This is the sliding tube that focuses a small telescope, 1,200 a year. The datum is its front end face.

It runs 41.5 mm through a guide of 19.2 mm bore, 24 mm long, in which felt pads stand in to 18.6 mm when free. They should be squeezed by 0.2 mm each. In front, a bush with an M17.5 x 0.5 stud, 5 mm long, seats on your end face. Behind the bush a 14 mm lens tube lies inside yours.

A finger sleeve, 19.2 mm bore and 35 mm long, starts at 65.5 mm; its M2 countersunk screw sits at 96.5 mm. The eyepiece seats on your rear face at 128 mm, with a 16.7 mm pilot inside and an 18.3 mm flange. An eyecup with an M19 x 0.5 internal thread reaches 5.5 mm over that end and traps the flange. A user may pull with 50 N. Stray light inside must be kept down.

The neighbours leave a wall of about 1 mm between a 19.2 mm guide and a 16.7 mm pilot. Stock C260 tube of 19 x 1 mm fits exactly: 0.2 mm of play in the guide, 0.2 mm of squeeze on each pad, and a 17 mm bore for the pilot. The drawn surface is already a good sliding face.

It is cut to 128 mm between its two seats. The front is threaded M17.5 x 0.5 inside, which leaves 0.75 mm of wall. The rear is threaded M19 x 0.5 directly on the stock diameter. A coarser pitch would cut too deep into either end.

The sleeve's screw goes into an M2 hole drilled through the wall in a jig. One millimetre holds only two and a half turns, but the screw works in shear: 50 N on 2 x 1 mm is 25 MPa of bearing pressure.

The bore is blackened against glare and the outside lacquered. Both ends have 0.3 mm chamfers.

CAD program (CadQuery, mm):

```python
"""Drawtube."""

import cadquery as cq

EDGE = 0.3  # chamfer on turned edges
DRAW_D, DRAW_BORE, DRAW_L, DRAW_AT = 19, 17, 128, -17
DRAW_THREAD, DRAW_THREAD_L = 17.5, 5  # M17.5 x 0.5 inside at the front, M19 x 0.5 outside at the rear
SLEEVE_AT = 48.5
SLEEVE_SCREW = 31
DRAW_SCREW = SLEEVE_AT + SLEEVE_SCREW - DRAW_AT

tube = (
    cq.Workplane("XY")
    .circle(DRAW_D / 2)
    .extrude(DRAW_L)
    .faces("<Z or >Z")
    .edges()
    .chamfer(EDGE)
    .faces(">Z")
    .workplane()
    .hole(DRAW_BORE)
    .faces("<Z")
    .workplane()
    .hole(DRAW_THREAD, DRAW_THREAD_L + 1)
)

# M2 through the wall; the sleeve's screw works in shear
screw = cq.Workplane("YZ", origin=(-DRAW_D / 2, 0, DRAW_SCREW)).circle(1).extrude(2)

result = tube.cut(screw)
```
